A toy robot carries a sword about 210 mm long. This piece is its cross-guard, and it joins the blade to the grip.

All positions are from the guard's centre, with the grip's direction called back:
- Blade: two parallel cross axles, 4 mm to either side of the sword's line, square to its flat.
- Side plates: two cross axles, 8 and 16 mm back, lying in the sword's flat. The plates start 4.1 mm off the sword's line on both sides.
- Grip: a sleeve that begins 28.1 mm back. Its first 8 mm take a cross axle end.
- Guard tips: each should take a 4.8 mm pin from the blade side, 12 mm to either side, for other models. The pin snaps in by a 5.3 mm lip at its tip, which lies 3.05 to 3.9 mm back and needs room there to spring open.

Cross axles are 4.8 mm across with 1.8 mm webs, pushed in by hand. A child may press 5 N sideways on the grip's end, 59 mm back. 100,000 a year.

The grip end decides the material. The bending moment at the sleeve's mouth is 5 N × 31 mm = 155 N mm, on a cross axle with 7.0 mm³ of section modulus. That makes about 22 MPa, which acetal takes well. It also suits the moulded cross axle that the sleeve grips.

The guard is a bar 31.9 mm long with round ends. It holds the two blade axles in its middle and has a pin hole near each tip. In a plain bar these holes run 4.9 mm wide right to the back face, 3.9 mm back, so the pin's lip stays squeezed by 0.4 mm and can't snap. The guard's back face is therefore set 0.8 mm forward over its full height, from 8 mm to either side out to the tips, so that the holes end 3.1 mm back. Behind it runs a tang 7.4 mm thick, which leaves 0.4 mm to the plates on each side, with its two cross holes square to the blade's.

The neck tapers from 5.0 to 4.4 mm toward the axle end, so it is thickest at the tang, where it bends most. Three slots through the tang keep its walls even. One slide forms the guard's pin holes, and two form the tang's cross holes.

The model, in build123d:

```python
"""Hilt. The guard lies along y; the tang runs toward -x and ends in a cross axle."""

import math
from functools import cache
from build123d import *

GRID = 8.0
BEAM_W = 7.4
BEAM_T = 7.8
HOLE_D, SEAT_D, SEAT_H = 4.9, 5.9, 0.8  # pin hole and its counterbore; the standard's is 6.2 and leaves a thinner wall
LAND, FLARE = 5.4, 0.04  # the straight middle of a hole, which grips, and how much its ends widen for draft
HOLE_L = 7.0  # a hole that is cored from one side ends here, and the pin's lip snaps behind it
CROSS_D, CROSS_WEB, CROSS_LAND = 4.78, 1.83, 2.0  # cross hole; only its land is straight, the rest is drafted and lets the axle slide
AXLE_D, AXLE_WEB, AXLE_LEAD = 4.8, 1.8, 0.4  # the webs are free; the tips run in a pin hole, and grip in a cross hole's land for a push of 25 N at most
END_PLAY = 0.1  # what a piece falls short of its grid cell
DRAFT = 0.7


def turned(profile, axis=Axis.Z):
    """A body of revolution from (radius, place along the axis) corners."""
    with BuildPart() as body:
        with BuildSketch(Plane.XZ):
            Polygon(*(p if axis == Axis.Z else p[::-1] for p in profile), align=None)
        revolve(axis=axis)
    return body.part


def cross(across, web, stretch=0):
    with BuildSketch() as outline:
        Rectangle(across + 1 + stretch, web)
        Rectangle(web + stretch, across + 1)
        if stretch:
            SlotCenterToCenter(stretch, across, mode=Mode.INTERSECT)
        else:
            Circle(across / 2, mode=Mode.INTERSECT)
    return outline.sketch


@cache
def cross_hole(below=GRID / 2 + END_PLAY, above=GRID / 2 + END_PLAY, land=CROSS_LAND):
    """Along z, so far below and above the middle of its land."""
    with BuildPart() as hole:
        for z in sorted({-below, -min(below, land / 2), land / 2, above}):
            wider = 2 * max(abs(z) - land / 2, 0) * math.tan(math.radians(DRAFT))
            with BuildSketch(Plane.XY.offset(z)):
                add(cross(CROSS_D + wider, CROSS_WEB + wider))
        loft(ruled=True)
    return hole.part


@cache
def pin_hole(both_ends=True):
    """Along z through one grid cell, counterbored at +z and, if both_ends, at -z."""
    r, seat, end = HOLE_D / 2, BEAM_T / 2 - SEAT_H, GRID / 2 + END_PLAY
    half = [(r, LAND / 2), (r + FLARE / 2, seat), (SEAT_D / 2, seat), (SEAT_D / 2 + FLARE, end), (0, end)]
    return turned(([(x, -z) for x, z in half[::-1]] if both_ends else [(0, -end), (r, -end)]) + half)


def axle_stock(start, end, lead_in=(True, True)):
    """A length of cross axle along x."""
    with BuildPart() as stock:
        extrude(Plane.YZ.offset(start) * cross(AXLE_D, AXLE_WEB), end - start)
        faces = stock.faces().sort_by(Axis.X)
        chamfer([edge for face, lead in zip((faces[0], faces[-1]), lead_in) if lead for edge in face.edges()], AXLE_LEAD)
    return stock.part


with BuildPart() as hilt:
    with BuildSketch(Plane.YZ):
        SlotCenterToCenter(3 * GRID, BEAM_T + END_PLAY)
    extrude(amount=GRID / 2, both=True)
    with BuildSketch():
        Rectangle(BEAM_T, 5 * GRID)
    extrude(amount=GRID / 2, taper=DRAFT, both=True, mode=Mode.INTERSECT)
    with BuildSketch():  # room for a pin's lip behind each tip
        with Locations((BEAM_T / 2 - HOLE_L, 0)), GridLocations(0, 4 * GRID, 1, 2):
            Rectangle(GRID, 2 * GRID, align=(Align.MAX, Align.CENTER))
    extrude(amount=GRID / 2, taper=-DRAFT, both=True, mode=Mode.SUBTRACT)
    with BuildSketch():
        with Locations((-1.45 * GRID, 0)):
            RectangleRounded(2.1 * GRID, BEAM_W, 0.8)
    extrude(amount=BEAM_W / 2, taper=DRAFT, both=True)
    with BuildSketch():
        with Locations((-1.5 * GRID, 0)), GridLocations(GRID / 2, 0, 3, 1):
            Rectangle(1.45, 4.6)
    extrude(amount=GRID / 2, taper=-DRAFT, both=True, mode=Mode.SUBTRACT)
    add(turned([(0, -2.4 * GRID), (AXLE_D / 2 + 0.1, -2.4 * GRID), (AXLE_D / 2 - 0.2, -3.5 * GRID + END_PLAY), (0, -3.5 * GRID + END_PLAY)], Axis.X))
    add(axle_stock(END_PLAY - 4.5 * GRID, END_PLAY - 3.5 * GRID, (True, False)))
    with Locations((-GRID, 0, 0), (-2 * GRID, 0, 0)):
        add(cross_hole(), rotation=(90, 0, 0), mode=Mode.SUBTRACT)
    with GridLocations(0, GRID, 1, 2):
        add(cross_hole(), mode=Mode.SUBTRACT)
    with GridLocations(0, 3 * GRID, 1, 2):
        add(pin_hole(False), rotation=(0, 90, 0), mode=Mode.SUBTRACT)

result = hilt.part
```
